A glass titration cell needs its lid. The cell is 60 mm outside, with a ground mouth of 56 mm bore; take its axis and its top edge as datum.

Five glass stems of 8 mm hang through the lid, each by a 12 mm head that rests on top: a gas inlet tube, a sensing pair of electrodes and a current-carrying pair. The current must disturb the sensing pair as little as possible. A gas fitting with an M5 thread 10 mm long and an 8 mm hexagon takes the vent.

Cell and stems must be gas-tight at a few millibar, yet staff pull the stems and the lid out by hand for cleaning. Inside there are acetic acid and chlorides at room temperature. We build 200 a year.

PTFE bears the acid and lets glass slide, so the lid is turned from PTFE rod. Its holes are then milled.

A 55.8 mm plug goes 9 mm into the mouth, and a 64 mm rim, 10 mm thick, rests on the edge and gives the fingers a grip. Between 20 and 25 °C PTFE grows by about 0.4%, which is 0.2 mm on the plug and all its play in the glass. So the lid is finished and measured at 25 °C, or it could jam in a warm room. PTFE creeps, so it doesn't seal by itself: a groove of 52.8 mm takes an O-ring of 2 mm cord, which the bore squeezes to 1.6 mm.

The gas tube is in the middle. The four electrodes stand at 13 mm each way from the axis, with each pair on its own diagonal, so the current sets up hardly any voltage between the sensing two. This leaves 4 mm of wall to the groove.

Every stem has an 8.1 mm hole and a gland 10.5 mm wide and 3 mm deep for a 1.5 mm ring, which the stem's head keeps in. A 20 degree lead-in helps the ring enter. The vent thread sits 21 mm off the axis, between two electrodes.

CAD program (OpenSCAD, mm):

```openscad
// Cell lid. An O-ring seals it in the cell, and one in a gland each stem.

$fn = 96;
eps = 0.01;

M5 = 5;
FITTING_L = 10;

SEAL_H = 1.6;
SEAL_GROOVE = 2.6;
CELL_D = 60;
CELL_WALL = 2;
LID_T = 10;
ELECTRODE_D = 8;
ELECTRODE_R = 13;
CELL_VENT = [0, 21];
ELECTRODES = [for (c = [[-1, -1], [1, 1], [1, -1], [-1, 1]]) c * ELECTRODE_R];  // sensor, reference, anode, cathode: the pairs lie crosswise, so the current makes no voltage between the first two
PLUG_H = 9;
GLAND_D = 10.5;
GLAND_H = 3;
GLAND_LEAD = 1;
GLAND_ANGLE = 20;

LID_PLUG = CELL_D / 2 - CELL_WALL - 0.1;
LID_GROOVE = CELL_D / 2 - CELL_WALL - SEAL_H;
LID_SEAL_Z = -4;
LID_GLAND = [
    [LID_PLUG, LID_SEAL_Z - SEAL_GROOVE / 2],
    [LID_GROOVE, LID_SEAL_Z - SEAL_GROOVE / 2],
    [LID_GROOVE, LID_SEAL_Z + SEAL_GROOVE / 2],
    [LID_PLUG, LID_SEAL_Z + SEAL_GROOVE / 2]
];
LID_NOSE = [[LID_PLUG - 1, -PLUG_H], [LID_PLUG, 1 - PLUG_H]];
LID_RIM = [
    [LID_PLUG, 0],
    [CELL_D / 2 + 2, 0],
    [CELL_D / 2 + 2, LID_T - 1],
    [CELL_D / 2 + 1, LID_T]
];

module post(d, z0, z1) {
    translate([0, 0, z0])
        cylinder(h = z1 - z0, d = d);
}

// Revolves a profile of (radius, z) about z.
module spin(profile) {
    rotate_extrude($fn = 192)
        polygon(profile);
}

module stem_hole() {
    post(ELECTRODE_D + 0.1, -PLUG_H - eps, LID_T + eps);
    post(GLAND_D, LID_T - GLAND_H, LID_T + eps);
    // the rings' lead-ins
    translate([0, 0, LID_T - GLAND_LEAD])
        cylinder(h = GLAND_LEAD + eps,
                 r1 = GLAND_D / 2,
                 r2 = GLAND_D / 2 + (GLAND_LEAD + eps) * tan(GLAND_ANGLE));
}

difference() {
    spin(concat([[0, -PLUG_H]], LID_NOSE, LID_GLAND, LID_RIM, [[0, LID_T]]));

    for (c = concat(ELECTRODES, [[0, 0]]))
        translate(c)
            stem_hole();

    translate(CELL_VENT) {
        post(M5, LID_T - FITTING_L - 1.5, LID_T + eps);
        post(4.2, -PLUG_H - eps, LID_T + eps);
    }
}
```
